- Holds two sliding jaws that grip and gather sheet metal in a hand tool; it must come off its arm with one key.
- Datum: die axis; z from the sheet, x rearward, y along the jaws' slide.
- Arm: flat seat at z 30.5, x −5 to 13, with a 3 mm corner radius at x 13. Behind it the arm is 19.6 mm thick down to z 24.5; below that a 10 mm web slopes from (x 13, z 24.5) to (24, 6). Socket 8 mm wide, 7 mm deep, at x 4, its mouth chamfered 0.5 mm; an M4 screw from the front ends at x 1, z 33.5.
- Jaws: 20.5 mm round, with a 13 mm wide tail to x 21; around their backs they are flat at z 4. Posts 10.6 mm long in x reach y ±5.5 and z 21. Their 30° backs, 10 mm long, lie on planes that fall outward from z 10.5 at y 0. Each slides 1.5 mm inward and 0.87 mm up. Rear notches, x 2 and z 12.7 to 18.9, are for retention.
- Load: 15 kN per jaw, rarely 22 kN.
- Room: to x 24.5.
- 2,000 a year.

Each jaw presses up with 15 kN, and its ramp turns up to 15 × tan 30° = 8.7 kN of that outward. The holder must not spread, so the jaws' posts run in a chamber closed on all four sides, 11.2 × 11.4 mm, inside a 23 mm round body. The ramps are two flat 30° faces low in the mouth. The chamber ends at z 22.5 and leaves 8 mm of solid steel under the seat.

Fixing is by a 7.9 mm shank, 5 mm long, with a flat for the arm's screw. A short shank means little room is needed to draw the die. It cannot keep the direction by itself, so the heel is forked over the web with an 11 mm slot. A 3 mm chamfer clears the seat's corner radius. An M5 hole from the rear takes a screw whose tip enters both jaws' notches.

I choose O1 tool steel, milled, hardened, ground on the ramps and blackened. The peak at the root of the vee is an estimated 930 MPa, to be tested.

CAD program (OpenSCAD, mm):

```openscad
// Die holder.

$fn = 96;
eps = 0.01;

DIE_X = -37;
WEB = 10;  // thickness of the arm's web
NOSE_X = -42;
STEP_X = -24;
SEAT_Y = 30.5;
SEAT_R = 3;
THROAT_X = -13;
THROAT_Y = 24.5;
ROOT_R = 0.5;  // at the inside corners of the hardened pieces
// the die's shank
SHANK_X = -33;
SHANK_D = 8;
SHANK_L = 5;
SHANK_PLAY = 0.1;
SHANK_LEAD = 0.6;
LOCK_L = 6;
HOLDER_D = 23;
MOUTH = 5;
HOLDER_CHAMFER = 1;
HEEL_W = 16;
HEEL_SLOT = WEB + 1;
BLEND = 6;
HEEL_L = THROAT_X - DIE_X - 0.5;
HEEL_STEP = STEP_X - DIE_X - 0.1;
HEEL_TOP = THROAT_Y - 0.5;
STEP_CHAMFER = SEAT_R;  // clears the radius of the arm's seat
FLAT_X = NOSE_X + LOCK_L - DIE_X;
// two flat, greased ramps, low in the mouth so that their thrust falls mid-face
CAM_W = 19;
CAM_L = 10.6;
CAM = 30;
SLOPE = tan(CAM);
APEX = MOUTH + CAM_W / 2 * SLOPE;
CHAMBER_L = 11.2;
CHAMBER_W = 11.4;
CHAMBER_R = 3.5;
CHAMBER_TOP = 22.5;
KEY_D = 5;
KEY_Z = 16.5;

// A cylinder with chamfered ends; a negative chamfer flares them.
module post(r, height, chamfer) {
    c = abs(chamfer);
    rotate_extrude()
        polygon([
            [0, 0], [r - chamfer, 0], [r, c],
            [r, height - c], [r - chamfer, height], [0, height]
        ]);
}

// A round nose blended into a flat tail: the holder's body.
module keyhole(d, length, width, height, chamfer) {
    corner = 2;
    blend_y = width / 2 + BLEND;
    blend_x = sqrt(pow(d / 2 + BLEND, 2) - pow(blend_y, 2));

    post(d / 2, height, chamfer);

    hull()
        for (x = [corner, length - corner], y = [-1, 1] * (width / 2 - corner))
            translate([x, y, 0])
                post(corner, height, chamfer);

    difference() {
        linear_extrude(height)
            polygon([[0, 0], [blend_x, -blend_y], [blend_x, blend_y]]);
        for (y = [-blend_y, blend_y])
            translate([blend_x, y, -eps])
                post(BLEND, height + 2 * eps, -(chamfer + eps));
    }
}

// A ridge along x with flat flanks and round ends, r from its crest to its foot.
module vee(length, r, foot, apex) {
    hull()
        for (x = [-length / 2, length / 2])
            translate([x, 0, foot])
                cylinder(h = apex - foot, r1 = r, r2 = 0);
}

// The shank's side at r from its axis, from the root's fillet to the lead.
module shank_side(r, back = 0) {
    polygon(concat(
        [[-back, -eps], [r + ROOT_R, -eps]],
        [for (a = [270:-5:180]) [r + ROOT_R + ROOT_R * cos(a), ROOT_R + ROOT_R * sin(a)]],
        [[r, SHANK_L - SHANK_LEAD], [r - SHANK_LEAD, SHANK_L], [-back, SHANK_L]]
    ));
}

// Round, with a flat for the lock screw.
module shank() {
    x = SHANK_X - DIE_X;
    translate([x, 0, SEAT_Y])
        intersection() {
            rotate_extrude()
                shank_side((SHANK_D - SHANK_PLAY) / 2);
            rotate([90, 0, 0])
                linear_extrude(2 * SHANK_D, center = true)
                    mirror([1, 0, 0])
                        shank_side(x - FLAT_X, back = SHANK_D);
        }
}

module step() {
    rotate([90, 0, 0])
        linear_extrude(2 * HEEL_W, center = true) {
            translate([HEEL_STEP, HEEL_TOP])
                offset(r = ROOT_R) offset(delta = -ROOT_R)
                    square([HEEL_L, SEAT_Y]);
            translate([HEEL_STEP, SEAT_Y])
                circle(r = STEP_CHAMFER, $fn = 4);
        }
}

// the heel is forked over the arm's web
module fork() {
    linear_extrude(SEAT_Y)
        translate([HEEL_STEP, -HEEL_SLOT / 2])
            offset(r = ROOT_R) offset(delta = -ROOT_R)
                square([HEEL_L, HEEL_SLOT]);
}

module chamber() {
    hull()
        for (x = [-1, 1] * (CHAMBER_L / 2 - CHAMBER_R), y = [-1, 1] * (CHAMBER_W / 2 - CHAMBER_R))
            translate([x, y, 0])
                rotate_extrude()
                    hull() {
                        square([CHAMBER_R, CHAMBER_TOP - ROOT_R]);
                        square([CHAMBER_R - ROOT_R, CHAMBER_TOP]);
                        translate([CHAMBER_R - ROOT_R, CHAMBER_TOP - ROOT_R])
                            circle(r = ROOT_R);
                    }
}

module holder() {
    difference() {
        union() {
            translate([0, 0, MOUTH])
                keyhole(HOLDER_D, HEEL_L, HEEL_W, SEAT_Y - MOUTH, HOLDER_CHAMFER);
            shank();
        }
        step();
        fork();
        chamber();
        vee(CAM_L, APEX / SLOPE, 0, APEX);
        translate([0, 0, KEY_Z])
            rotate([0, 90, 0])
                cylinder(h = HEEL_L, d = KEY_D);
    }
}

holder();
```
